Where coil groups of different phases overlap at the end of a stator, something must part them: up to 165 V rms (233 V peak as a sine) stands between them, at up to 130 °C. Measured from the shaft axis and the core's middle, the coil end is a ring from a radius of 17.25 to 26.5 mm, between 47.5 and 71 mm along the shaft; up to 53 mm it is necked to 23.5 mm, and leads lie round the neck. Six groups, 60° apart, each start at the inner radius and pass outward under the next, and their wires are pressed into shape afterwards. A year's motors take 36,000 pieces.

Pressing the coil ends drives wires against the insulation, so it has to resist tearing as well as 130 °C. Aramid paper 0.3 mm thick does.

The leaf is flat. It touches the inner radius at one edge and runs outward for 19.5 mm, which takes it to a radius of 26 mm, almost through the ring. It starts at 47.5 mm, the root of the coils, and covers the full height of the overlap.

At the tip a flap folds outward over the neighbouring group, by up to 4.7 mm, and runs 6 mm past the leaf's inner edge. This covers the place where wires cross over the top. A notch below 53 mm keeps the leaf inside the neck and out of the leads' way.

The outline is cut on a steel-rule die, and the one fold, 0.5 mm inside radius, is made over a hot form.

The model, in FreeCAD:

```python
"""Phase separator. A leaf between two coil groups, its flap folded over the outer one."""

import math

import FreeCAD as App
import Part
from FreeCAD import Vector

CORE_L = 90
LINER_L = CORE_L + 4
SLEEVE_D = 55
INNER_SLEEVE_D = 34.5
SLEEVE_T = 0.75
TAPE_Z = 53
TAPE_T = 0.2
VARNISH = 0.05
HEAD_OUT = SLEEVE_D / 2 - SLEEVE_T - VARNISH - TAPE_T
HEAD_START = LINER_L / 2 + 0.5
TIP = 71
SEP_X, SEP_T, SEP_R = INNER_SLEEVE_D / 2, 0.3, 0.5  # phase separators
SEP_H, SEP_NECK = TIP - HEAD_START, -15.5  # they reach to the root of the coils, and are notched at the neck
FLAP = [(18.3, -19.5), (21.5, -15.5), (22, -5), (19.5, 6), (18.3, 6), (18.3, 0)]  # outline of a separator's folded tip

# centre of the fold
x, z = SEP_X + SEP_T + SEP_R, TIP - SEP_R


def point(px, pz):
    return Vector(px, -HEAD_OUT, pz)


def fold(r):
    """Quarter circle from the upright to the flap."""
    d = r * math.sqrt(0.5)
    return Part.Arc(point(x - r, z), point(x - d, z + d), point(x, z + r)).toShape()


profile = Part.Wire([
    Part.makeLine(point(SEP_X, TIP - SEP_H), point(SEP_X, z)),
    fold(SEP_R + SEP_T),
    Part.makeLine(point(x, TIP + SEP_T), point(HEAD_OUT, TIP + SEP_T)),
    Part.makeLine(point(HEAD_OUT, TIP + SEP_T), point(HEAD_OUT, TIP)),
    Part.makeLine(point(HEAD_OUT, TIP), point(x, TIP)),
    fold(SEP_R),
    Part.makeLine(point(SEP_X + SEP_T, z), point(SEP_X + SEP_T, TIP - SEP_H)),
    Part.makeLine(point(SEP_X + SEP_T, TIP - SEP_H), point(SEP_X, TIP - SEP_H)),
])
leaf = Part.Face(profile).extrude(Vector(0, 2 * HEAD_OUT, 0))

outline = [(SEP_X, FLAP[0][1])] + FLAP + [(SEP_X, FLAP[-1][1])]
outline = [Vector(px, py, 0) for px, py in outline]
flap = Part.Face(Part.makePolygon(outline + outline[:1]))
leaf = leaf.common(flap.extrude(Vector(0, 0, 2 * TIP)))

notch = Part.makeBox(SEP_H, SEP_H, SEP_H, Vector(SEP_X - SEP_H / 2, SEP_NECK - SEP_H, TAPE_Z - SEP_H))
leaf = leaf.cut(notch).removeSplitter()

result = leaf
Part.show(result)
```
